We need a pin that ties the operating spring's guide to a swinging arm in a switch drive.

The arm is 3 mm steel plate with an 8.1 mm hole. Call its inner face zero. The guide is a flat 3 mm bar whose middle plane must run 14 mm inward from there; it has a 6.2 mm eye and swings through about 25 degrees as the arm moves. Force through the eye reaches 265 N, square to the pin, at every operation.

Outside the arm a fixed plate passes at 1.5 mm, so nothing may stand proud there. Inward, live parts set a limit of 20 mm. The guide has to come off for service; the pin itself never does. Grease, dry air, 1,500 a year.

The pin is a cantilever, so it is thickest where the bending is and small only at the eye. It is turned in one setting from S355, welded into the arm, then zinc-plated with it.

An 8 mm spigot, 2.8 mm long, ends 0.2 mm below the arm's outer face; a plug weld fills that and is dressed flush. A 10 mm body then forms a shoulder against the inner face and spaces the guide out 12.35 mm. With 265 N at 14 mm the moment is 3.7 N·m: 38 MPa in the body and 74 MPa in the spigot, which is the weakest section.

The eye runs on a 6 mm journal 3.3 mm long, giving the 3 mm guide 0.3 mm of side play. A 5 mm groove beyond it takes an E-clip, so the guide comes off without touching the weld. The pin ends 17.65 mm inside the arm, within the limit.

The model, in build123d:

```python
"""Spring anchor. z = 0 is the spigot's outer end and z runs inward; the arm's inner face lies at z = 2.8."""

from build123d import *

THICK = 3
PLAY = 0.3
BAIL_X = 81
ROD_D = 6
CLIP_D = 5
GROOVE = 0.8
POST_D = 10
PILOT_L = THICK - 0.2
STRUT_X = 67
PIVOT_D = 8
UP = (Align.CENTER, Align.CENTER, Align.MIN)


def stepped(*steps):
    """A round piece from z = 0 upward; each step is a diameter and a length."""
    with BuildPart() as piece:
        z = 0
        for d, length in steps:
            with Locations((0, 0, z)):
                Cylinder(d / 2, length, align=UP)
            z += length
        rims = piece.edges().filter_by(GeomType.CIRCLE).sort_by(Axis.Z)
        chamfer(rims[-1], 0.3)
    return piece.part


def clipped(d, length):
    """A journal that ends in the groove for an E-clip."""
    return [(d, length), (CLIP_D, GROOVE), (d, CLIP_LAND)]


JOURNAL_L, CLIP_LAND = THICK + PLAY, 1.2
ANCHOR_STEPS = [(PIVOT_D, PILOT_L), (POST_D, BAIL_X - STRUT_X - JOURNAL_L / 2), *clipped(ROD_D, JOURNAL_L)]

result = stepped(*ANCHOR_STEPS)
```
